This part closes the rod end of a balancing cylinder on a robot and joins everything that shares its oil. Datum: the gland's face on the cylinder axis, distances backward, z across.
- Barrel: Ø68 tube, its end at 64 mm; welded in.
- Rod gland: Ø56 pilot 20 mm long, flange Ø80, six M6 screws on a 68 mm circle.
- The piston, 50 mm across, must pass through.
- Two accumulators, M22 × 1.5: sealing faces Ø30 at 56 mm back, z ±64, pointing backward and 35° outward from the cylinder axis.
- Filling valve and bursting disc, M10 × 1: faces at 27 mm back, z +84 and −84.
- Pressure gauge, M10 × 1: face at 43 mm back, 48 mm out to the side.
- Oil at 238 bar, 300 at most.
- 300 a year.

Five ports point in five directions, two of them slanted. From solid bar most of the metal would be cut away. A steel casting gives the bosses nearly free, can be welded to the barrel and holds the pressure. One plain core opens the bore.

The body is 90 mm across and 70 mm long, bored right through at 56 mm, so gland and piston share one straight hole. The 17 mm wall sees about 54 MPa at 238 bar. A socket of 68.1 mm, 6 mm deep, centres the barrel for welding.

Oil pushes on the gland with 23.8 MPa × 1,756 mm² = 42 kN, 7 kN for each M6 screw, which strong screws hold with their preload.

The accumulator bosses are 40 mm across, wide enough for the sealing washers, with 8 mm passages that run into the 9 mm drillings of the filling valve and the bursting disc, and through these to the bore. The smaller bosses are 24 and 22 mm. Every port gets a milled face square to its thread, because the seals lie flat on it.

The part in CadQuery (millimetres):

```python
"""Cylinder head.

The origin is on the cylinder axis, 425 behind the gland's face, and x runs forward to the gland:
a distance backward in the brief is 425 - x. z is as in the brief, and the gauge is on the +y side.
"""

import math
import cadquery as cq


def polar(radius, angle):
    return radius * math.cos(math.radians(angle)), radius * math.sin(math.radians(angle))


def site(x, y, z, normal, x_dir=(1, 0, 0)):
    """A place whose own z is the given axis."""
    return cq.Location(cq.Plane((x, y, z), x_dir, normal))


STOCK = 3  # machining stock on castings
LEAD_IN = 1  # chamfer at the mouth of every seat that takes a fit
PORT = (10, 1)  # oil ports M10 x 1
BARREL_D = 68
HEAD_X, HEAD_D, HEAD_H, HEAD_BORE, HEAD_CROSS = (355, 425), 90, 84, 56, 398
PORT_ANGLE, PORT_AT = 35, (369, 64)
GLAND_T = 10
SOCKET_X = HEAD_X[0] + 6


def boss(d, length):
    """A drafted boss below its face, with stock above it and a rounded root."""
    points = [(0, -length), (d / 2 + 2, -length), (d / 2, 2), (0, 4), (0, -length)]
    section = cq.Sketch().polygon(points).vertices(">X").fillet(min(d / 2, length - 2)).reset()
    return cq.Workplane("XZ").placeSketch(section).revolve(360, (0, 0, 0), (0, 1, 0)).val()


def drill(d, depth, tap=0, tap_depth=0):
    """A drilled hole down from the origin, with its thread and the drill's point."""
    r = d / 2
    mouth = [(tap / 2, 0), (tap / 2, -tap_depth), (r, -tap_depth)] if tap else [(r, 0)]
    points = [(0, 0), *mouth, (r, -depth), (0, -depth - 0.6 * r)]
    return cq.Workplane("XZ").polyline(points).close().revolve(360, (0, 0, 0), (0, 1, 0)).val()


def tapped(size, engaged, pitch, depth=0):
    """Tapped 1.5 pitches past the screw's tip, and drilled 2 further."""
    thread = math.ceil(engaged + 1.5 * pitch)
    return drill(round(size - pitch + 0.01, 1), depth or math.ceil(thread + 2 * pitch), size, thread)


ACCUMULATOR_PORTS = [
    site(PORT_AT[0], 0, way * PORT_AT[1], (-polar(1, PORT_ANGLE)[0], 0, way * polar(1, PORT_ANGLE)[1]), (0, 1, 0))
    for way in (1, -1)
]
HEAD_FRONT = site(HEAD_X[1], 0, 0, (1, 0, 0), (0, 1, 0))
FILL_PORT = site(HEAD_CROSS, 0, HEAD_H, (0, 0, 1))
DRAIN_PORT = site(HEAD_CROSS, 0, -HEAD_H, (0, 0, -1))
GAUGE_PORT = site(HEAD_CROSS - 16, HEAD_D / 2 + 3, 0, (0, 1, 0))
HEAD_BOSSES = [
    (ACCUMULATOR_PORTS[0], 40, 58),
    (ACCUMULATOR_PORTS[1], 40, 58),
    (FILL_PORT, 24, 58),
    (DRAIN_PORT, 24, 58),
    (GAUGE_PORT, 22, 18),
]  # face, diameter, length

# casting
(rear, front), r = HEAD_X, HEAD_D / 2
head = (
    cq.Workplane("XY")
    .polyline([(rear - 6, 0), (rear - 2, r - 2), (rear + 12, r), (front - 12, r), (front + 2, r - 2), (front + 6, 0)])
    .close()
    .revolve(360, (0, 0, 0), (1, 0, 0))
)
for port, d, length in HEAD_BOSSES:
    head = head.union(cq.Workplane(obj=boss(d, length).moved(port)))

# end faces, barrel socket and gland bore
face_r, socket_r, bore_r = HEAD_D / 2 + 1, (BARREL_D + 0.1) / 2, HEAD_BORE / 2
turning = (
    cq.Workplane("XY")
    .polyline(
        [
            (rear - STOCK - 3, 0),
            (rear - STOCK - 3, face_r),
            (rear, face_r),
            (rear, socket_r + LEAD_IN),
            (rear + LEAD_IN, socket_r),
            (SOCKET_X, socket_r),
            (SOCKET_X, bore_r),
            (front - LEAD_IN, bore_r),
            (front, bore_r + LEAD_IN),
            (front, face_r),
            (front + STOCK + 3, face_r),
            (front + STOCK + 3, 0),
        ]
    )
    .close()
    .revolve(360, (0, 0, 0), (1, 0, 0))
)
head = head.cut(turning)

# port faces
for port, d, _ in HEAD_BOSSES:
    spot_face = cq.Workplane("XY").circle(d / 2 + 1).extrude(STOCK + 1).val()
    head = head.cut(cq.Workplane(obj=spot_face.moved(port)))

# holes
holes = [
    (FILL_PORT, tapped(PORT[0], 9, PORT[1], HEAD_H - 20)),
    (DRAIN_PORT, tapped(PORT[0], 9, PORT[1], HEAD_H - 20)),
    (GAUGE_PORT, tapped(PORT[0], 9, PORT[1], 24)),
]
for port in ACCUMULATOR_PORTS:
    holes += [(port, drill(8, 36)), (port, tapped(22, 14, 1.5))]
for k in range(6):
    x, y = polar(34, 60 * k)
    holes.append((HEAD_FRONT * cq.Location((x, y, 0)), tapped(6, 20 - GLAND_T, 1)))

for place, hole in holes:
    head = head.cut(cq.Workplane(obj=hole.moved(place)))

result = head
```
